Close the fan end of a flameproof motor and carry its rear bearing. Datum: the frame's rear face.
- Frame: 121 H7 register, 44 deep; four M5 threads on 135 PCD, 6° anticlockwise of the centre lines seen from the fan. They sit in four bosses, 22 wide and centred on the centre lines, that end flush with the datum and reach out to radius 73.5.
- Bearing 47 × 14, from 15 to 29 mm inside the datum, sliding; a 3 mm wave washer behind it.
- Shaft 19.95 beyond the bearing; lip seal 20 × 37 × 7; O-ring 115 × 2 at the register.
- Fan cover, 148 inside: three radial M4 screws at 0, 120 and 240° from the top, 5 mm outside the datum.
- Fan starts 23 mm outside. Winding head (radius 39.5 to 54) reaches to 22 mm inside, rotor blades to 33 mm.

Test pressure 10.5 bar. Fixed joint at least 12.5 long, gap 0.15 at most; shaft joint at least 25 long, 0.1 to 0.3 on diameter. Bearing load 250 N. It must come off by hand after years. 3,000 a year.

Pressure sets the section: 1.05 MPa on a 121 bore pushes with 12 kN, 3 kN a screw. I sand cast it in grey iron. The wall is 7 thick, which gives 1.24 × 1.05 × 55²/7² = 80 MPa even with a free edge, and a rim 10 thick carries the load from the ears.

The spigot is 120.96 across and 19 long. Past the O-ring groove it leaves 13.1 of flame path. The shaft bore is 20.2 for 25 mm, a gap of 0.25. Seal seat, flame bore and bearing seat follow one another in a hub of radius 29, which fits inside the winding head and stops 3 mm short of the rotor blades. Spigot, flame bore and bearing seat are turned in one chucking so that they share an axis.

Four ears take the M5 screws, and two small lugs take the lower cover screws; air passes between them. Two ears also have an M5 thread, so two of the shield's own screws can jack it off.

CAD program (CadQuery, mm):

```python
"""Rear shield."""

from math import cos, radians, sin
import cadquery as cq

AXIS_H = 80
DRAFT = 1.5
QUARTERS = (0, 90, 180, 270)
THIRDS = (0, 120, 240)
PITCH = {2.5: 0.45, 4: 0.7, 5: 0.8, 6: 1, 20: 1.5}
CLEAR = {2.5: 2.9, 4: 4.5, 5: 5.5, 6: 6.6}
DRILL_PAST, POINT = 2.5, 0.3
BARREL_R = 66
REGISTER_D = 121
REGISTER_L = 19
LEAD_IN = 0.5
SCREW_R = 67.5
REAR_SCREW_TURN = 6  # beside the screws of the fan cover
GROOVE_W = 2.65
GROOVE_DEPTH = 1.6
GROOVE_AT = 2.7
FLANGE_D = 120
NOSE_R = 22
REAR_NOSE, REAR_WALL, REAR_EAR_T, REAR_RIM_R, EAR_FLARE = 21, 6, 10, 53, 2
REAR_EARS = [(turn - 5, turn + 11) for turn in QUARTERS]  # in line with the frame's bosses
COVER_LUGS = [(turn - 3.5, turn + 3.5) for turn in THIRDS[1:]]  # for the lower screws of the fan cover, each in line with a fin
JACK_TURNS = (89, 269)  # M5 threads in which two of its screws push the rear shield off
SPIGOT_PLAY, SKIRT_R, HUB_R, INNER_Z = 0.04, 55, 29, -1  # spigots H7/h7
BEARING = (20, 47, 14)
SHOULDER_D = 41
SEAL, SEAL_DEPTH, SEAL_LEAD = (20, 37, 7), 7.5, (0.4, 1.2)  # radial shaft seal in a DIN 3760 seat
FLAME_D = 20.2
FLAME_L = 25
REAR_SHOULDER = SEAL_DEPTH + FLAME_L + 0.5
REAR_HUB = (REAR_NOSE, REAR_SHOULDER, 51)
COVER_R = 75.5
COVER_T = 1.5
COVER_SEAT_R = COVER_R - COVER_T - 0.15
COVER_DEPTH = 8.5


def polar(r, angle):
    return r * cos(radians(angle)), r * sin(radians(angle))


def turned(points):
    """A solid of revolution about z through (r, z) points."""
    return cq.Workplane("XZ").polyline(points).close().revolve(360, (0, 0, 0), (0, 1, 0))


def ring(bore, outside, height):
    return cq.Workplane("XY").circle(outside / 2).circle(bore / 2).extrude(height)


def tapped(d, depth):
    """The room of a blind tapped hole, down from z = 0."""
    core, floor = d - PITCH[d], depth + DRILL_PAST
    return turned([(0, 0), (d / 2, 0), (d / 2, -depth), (core / 2, -depth), (core / 2, -floor), (0, -floor - POINT * core)])


def ear(root, tip, r, height):
    """An ear that spans the angles root at radius 59, within the shield's rim, and the angles tip at its outside."""
    return (
        cq.Workplane("XY")
        .moveTo(*polar(r, tip[0]))
        .threePointArc(polar(r, (tip[0] + tip[1]) / 2), polar(r, tip[1]))
        .lineTo(*polar(FLANGE_D / 2 - 1, root[1]))
        .lineTo(*polar(FLANGE_D / 2 - 1, root[0]))
        .close()
        .extrude(height, taper=DRAFT)
    )


def shield_inside(nose, _, length):
    """The (r, z) outline of what a shield has inside the frame: bearing hub, wall and spigot"""
    spigot = (REGISTER_D - SPIGOT_PLAY) / 2
    return [(0, nose - length), (HUB_R, nose - length), (HUB_R + 1.5, INNER_Z), (SKIRT_R - 1, INNER_Z), (SKIRT_R, -REGISTER_L),
            (spigot - LEAD_IN, -REGISTER_L), (spigot, LEAD_IN - REGISTER_L), (spigot, 0)]


def shield_cuts(nose, shoulder, length):
    """Seal seat, flame bore, bearing seat and O-ring groove."""
    relief = SEAL_DEPTH + FLAME_L
    steps = [(SEAL[1], SEAL_LEAD[1], SEAL_DEPTH), (FLAME_D, SEAL_DEPTH, relief), (SHOULDER_D, relief, shoulder), (BEARING[1], shoulder, length - LEAD_IN)]
    bore = [(d / 2, nose - z) for d, *span in steps for z in span]
    return [turned([(0, nose), (SEAL[1] / 2 + SEAL_LEAD[0], nose), *bore, (BEARING[1] / 2 + LEAD_IN, nose - length), (0, nose - length)]),
            ring(REGISTER_D - 2 * GROOVE_DEPTH, REGISTER_D, GROOVE_W).translate((0, 0, -GROOVE_AT - GROOVE_W))]


def rear_shield_body():
    """A rim as thick as the ears carries their load into wall and spigot."""
    inside, top = shield_inside(*REAR_HUB), REAR_EAR_T
    wall = [(REAR_RIM_R - REAR_EAR_T + REAR_WALL, REAR_WALL), (HUB_R - 3, REAR_WALL)]
    blends = inside[2:4] + wall
    body = (
        turned([*inside, (BARREL_R, 0), (BARREL_R - 0.5, top), (REAR_RIM_R, top), *wall, (NOSE_R + 2, REAR_NOSE), (0, REAR_NOSE)])
        .edges("%CIRCLE")
        .filter(lambda e: any(abs(e.radius() - r) < 0.01 and abs(e.Center().z - z) < 0.01 for r, z in blends))
        .fillet(3)
    )
    for a, b in REAR_EARS + COVER_LUGS:
        body = body.union(ear((a - EAR_FLARE, b + EAR_FLARE), (a, b), COVER_SEAT_R + 2, top))
    return body


shield = rear_shield_body()
for tool in [*shield_cuts(*REAR_HUB), ring(2 * COVER_SEAT_R, 2 * AXIS_H, REAR_EAR_T)]:
    shield = shield.cut(tool)

screws = (
    cq.Workplane("XY")
    .polarArray(SCREW_R, REAR_SCREW_TURN, 360, 4)
    .circle(CLEAR[5] / 2)
    .extrude(REAR_EAR_T)
)
jacks = (
    cq.Workplane("XY")
    .pushPoints([polar(SCREW_R, turn) for turn in JACK_TURNS])
    .circle(5 / 2)  # M5
    .extrude(REAR_EAR_T)
)
shield = shield.cut(screws).cut(jacks)

cover_hole = tapped(4, COVER_DEPTH).rotate((0, 0, 0), (0, 1, 0), 90).translate((COVER_SEAT_R, 0, REAR_EAR_T / 2))
for turn in THIRDS:
    shield = shield.cut(cover_hole.rotate((0, 0, 0), (0, 0, 1), turn))

result = shield
```
